- A robot pushes an open carton past this post, and the post folds one bottom flap.
- Datum: it stands upright on the middle of a level steel box tube, 496 mm long and 30 mm wide with a 2 mm wall, whose top is z = 0. It is joined there for good. That tube is welded to the frame at both ends.
- The top of the post, with its cap, is at z = 683 mm.
- Cap: a bought domed plug, 40 mm along the tube and 30 mm across it, 14 mm high. Its shank goes 16 mm into the post. A 4.5 mm hole in one side of the shank, 7 mm below the cap's rim and 10 mm off the middle, takes an M4 screw so that cartons cannot pull the cap out.
- Load: a few newtons from the flap; 200 N at the top if the robot runs into it.
- 300 a year.

The crash sizes this post, not the flap. 200 N at 683 mm bends its foot with 137 N m. A 40 x 30 x 2 mm box tube in S235 has about 2,390 mm³ across its thin side, so it sees some 57 MPa and springs back. The post bends by about 3 mm at its top. Half the moment, 68 N m, also twists each half of the tube below by about 0.24°, which adds nearly 3 mm more.

I set the 40 mm side along the tube below and the 30 mm side across it. The post is then exactly as wide as its support and can be welded all round.

With a 14 mm cap, the tube is sawn to 669 mm. Its rounded 3 mm edges slide over the board without cutting it, and so does the powder coat. One M4 thread, tapped straight into the 2 mm wall at z = 662 and 10 mm off the middle, meets the hole in the cap's shank. A second M4 thread stands 99 mm below it; it holds no part and can be left out.

The model, in CadQuery:

```python
"""Folding post. The model's z = 0 lies half way up the sawn tube, 334.5 mm above the brief's z = 0; x runs along the tube below.
FIXTURE_Z, POST_TOP and POST_SCREW_ZS are heights above the floor, which lies 180 mm under the brief's z = 0."""

import cadquery as cq

TUBE, TUBE_WALL = 30, 2
FIXTURE_Z = 180
POST_TOP = 863
POST_W = 40
POST_SCREW_ZS = (842, 743)

POST_CAP_H = 14
POST_L = POST_TOP - POST_CAP_H - FIXTURE_Z
POST_HOLES = [(POST_W / 4, z - FIXTURE_Z - POST_L / 2) for z in POST_SCREW_ZS]

bore = (
    cq.Workplane("XY")
    .box(POST_W - 2 * TUBE_WALL, TUBE - 2 * TUBE_WALL, POST_L)
    .edges("|Z")
    .fillet(3 - TUBE_WALL)
)

piece = (
    cq.Workplane("XY")
    .box(POST_W, TUBE, POST_L)
    .edges("|Z")
    .fillet(3)
    .cut(bore)
)

screw_holes = (
    cq.Workplane("XZ", origin=(0, -TUBE / 2, 0))
    .pushPoints(POST_HOLES)
    .circle(4 / 2)
    .extrude(-TUBE_WALL)
)

result = piece.cut(screw_holes)
```
